Six small lenses in the nose of a light-following toy must point the right way before they are soldered, and stay so. Datum: the circuit board's top face, on the centre line below the wheel axle; x forward.

- Lens bodies are 2.9 to 3.1 across and 5.2 long, with axes 0.8 above the board. Tips are at (55.35, ±7.7), (54.3, ±22.3) and (46.2, ±37.5), turned 5, 20 and 37 degrees outward.
- Two leads, 0.5 square and 2.54 apart, run straight back from each body and bend down into the board 8.6 behind the tip.
- The board is 1.6 thick; its edge runs 6.8 behind the tips. It has two 2.0 holes at (45.2, ±13.2).
- The shell leaves a channel under each lens, at least 3.3 wide up to 1 behind the tip. Stay below the lens tops; the body's floor is 2.8 below the datum.
- Stray light from behind and below must be kept out.
- Lenses drop in from above; no glue. 20,000 a year.

One piece for all six lenses fixes their angles to each other, which is what steering depends on. It is a bar along the front of the board, moulded in black ABS so that it also blocks stray light. From behind it can't do this alone: its back wall ends about 0.7 mm below the lens tops, and the lead slots stay open beside the leads. The flat back of each lens is therefore painted black right across, with a thin coat that doesn't conduct and is dry before the lens drops in. That is six dabs a toy, 120,000 a year. The paint stays off the lens's sides, because the thickest body fills its trough.

Each lens lies in an open trough 3.1 mm across, which takes the thickest body sold. Its back rests on a 1.4 mm wall that sets how far the dome reaches forward. Slots 1 mm wide, open at the top, let the leads drop in with the lens. In front of each seat a narrow bed, 2.9 mm wide, carries the lens out toward its dome and shades it from below; it is slim enough for the shell's channel.

Two ears lie on the board, each with a 1.9 mm peg through its hole. A hot tip flattens the pegs underneath into heads 3.2 mm across, which hold the bar without screws or glue. Heads moulded on wouldn't pass the 2.0 mm holes, so the mould makes plain pegs 4 mm long. The 2.4 mm that stands out under the board gives the 6.4 mm³ that a head 0.8 mm thick takes; a peg that stood out by only 0.8 mm would hold about a third of that. The pegs are flattened before the board goes into the body, whose floor lies 2.8 mm below the datum; the heads end at 2.4 mm.

The part in build123d (millimetres):

```python
"""Sensor holder as moulded, with plain pegs. The origin is the brief's, but the nose points to -x. LENS_Z, BOARD_Z, HOLDER_FOOT and HOLDER_TOP are heights above the ground, which lies 15.8 below the board's top."""

from build123d import *

LEAD_IN = 0.4  # the chamfer where one piece enters another
LENS_Z, LENS_L, LENS_D = 16.6, 5.2, 2.9
SENSOR_LAP, EMITTER_LAP = 0.45, 0.55  # a dome reaches this far over the sill of its hole
LENS_ROWS = [(-55.35, 7.7, 175, SENSOR_LAP, 41), (-54.3, 22.3, 160, SENSOR_LAP, 41), (-46.2, 37.5, 143, EMITTER_LAP, 27)]
LEAD = 0.5
LEAD_PITCH = 2.54
HOLDER_WALL, HOLDER_SEAT_W, HOLDER_SEAT_L = 1.4, 5.6, 2
HOLDER_SEAT_D = 3.1  # takes a T-1 body, which is sold 2.9 to 3.1 across
HOLDER_FOOT, HOLDER_TOP = 13.4, 17.4
BED_L, BED_DEPTH = 4.2, 0.4  # the black bed that carries each lens out to its dome and shades it from below
HOLDER_PEG = (-45.2, 13.2)
STAKE_L = 2.4  # stands out under the board, for a hot tip to flatten into a head 3.2 across and 0.8 thick
HOLDER_EAR_W, HOLDER_EAR_T = 4.4, 1.4
LEAD_SLOT = 1  # wider than the lead: the lens's painted back stops the light that comes through
BOARD_T, BOARD_Z = 1.6, 14.2
BOARD_TOP_Z = BOARD_Z + BOARD_T
PEG_D = 1.9
STANDING = (Align.CENTER, Align.CENTER, Align.MIN)


def level(z):
    return Plane.XY.offset(z)


def pair(x, y):
    """A place on the left and the same on the right."""
    return [(x, -y), (x, y)]


LENSES = [(Location((x, side * y, LENS_Z), (0, 0, side * heading)), lap, lean) for side in (-1, 1) for x, y, heading, lap, lean in LENS_ROWS[::side]]
TIPS = [tip for tip, _, _ in LENSES]
SENSORS = TIPS[1:-1]


def behind(tip, back, aside=0):
    """The point of the plan that lies behind a lens's tip and to its left."""
    point = (tip * Pos(-back, aside)).position
    return point.X, point.Y


def lens_line(back):
    """The line that runs behind all six lenses."""
    return [behind(tip, back, side * HOLDER_SEAT_W / 2) for tip in TIPS for side in (1, -1)]


def peg(length):
    """A peg for a hole in the board, standing on z = 0."""
    with BuildPart() as part:
        Cylinder(PEG_D / 2, length, align=STANDING)
        chamfer(part.edges().sort_by(Axis.Z)[-1], LEAD_IN)
    return part.part


def holder_bar(peg_length):
    """A bar in front of the board's edge with a bed, a seat and a back wall for each lens; z = 0 is the board's top."""
    axis, ear_x = LENS_Z - BOARD_TOP_Z, behind(SENSORS[1], LENS_L + HOLDER_WALL / 2)[0]
    with BuildSketch() as wall:
        Polygon(*lens_line(LENS_L + HOLDER_WALL), *lens_line(LENS_L)[::-1], align=None)
    with BuildSketch() as seats:
        for tip in TIPS:
            with Locations(Location(behind(tip, LENS_L), tip.orientation.Z)):
                Rectangle(HOLDER_SEAT_L, HOLDER_SEAT_W, align=(Align.MIN, Align.CENTER))
    with BuildPart() as part:
        extrude(wall.sketch, amount=HOLDER_TOP - BOARD_TOP_Z, dir=(0, 0, 1))
        extrude(seats.sketch, amount=axis - 0.2, dir=(0, 0, 1))
        for sketch in (wall.sketch, seats.sketch):
            extrude(sketch, amount=BOARD_TOP_Z - HOLDER_FOOT, dir=(0, 0, -1))
        for tip in TIPS:
            with BuildSketch(level(HOLDER_FOOT - BOARD_TOP_Z)):
                with Locations(Location(behind(tip, LENS_L - BED_L / 2), tip.orientation.Z)):
                    SlotOverall(BED_L, LENS_D)
            extrude(amount=LENS_Z - LENS_D / 2 + BED_DEPTH - HOLDER_FOOT)
            with Locations(Pos(Z=-BOARD_TOP_Z) * tip * Pos(X=-LENS_L)):
                with Locations(Rot(Y=90)):
                    Cylinder(HOLDER_SEAT_D / 2, LENS_L, align=STANDING, mode=Mode.SUBTRACT)
                with Locations(*[(0, side * LEAD_PITCH / 2, -LEAD / 2 - 0.05) for side in (-1, 1)]):
                    Box(2 * HOLDER_WALL + 1, LEAD_SLOT, LENS_D, align=STANDING, mode=Mode.SUBTRACT)
        with BuildSketch():
            with Locations(*pair(*HOLDER_PEG)):
                Circle(HOLDER_EAR_W / 2)
                Rectangle(HOLDER_PEG[0] - ear_x, HOLDER_EAR_W, align=(Align.MAX, Align.CENTER))
        extrude(amount=HOLDER_EAR_T)
        with Locations(*pair(*HOLDER_PEG)), Locations(Rot(X=180)):
            add(peg(peg_length))
    return part.part


result = holder_bar(BOARD_T + STAKE_L)
```
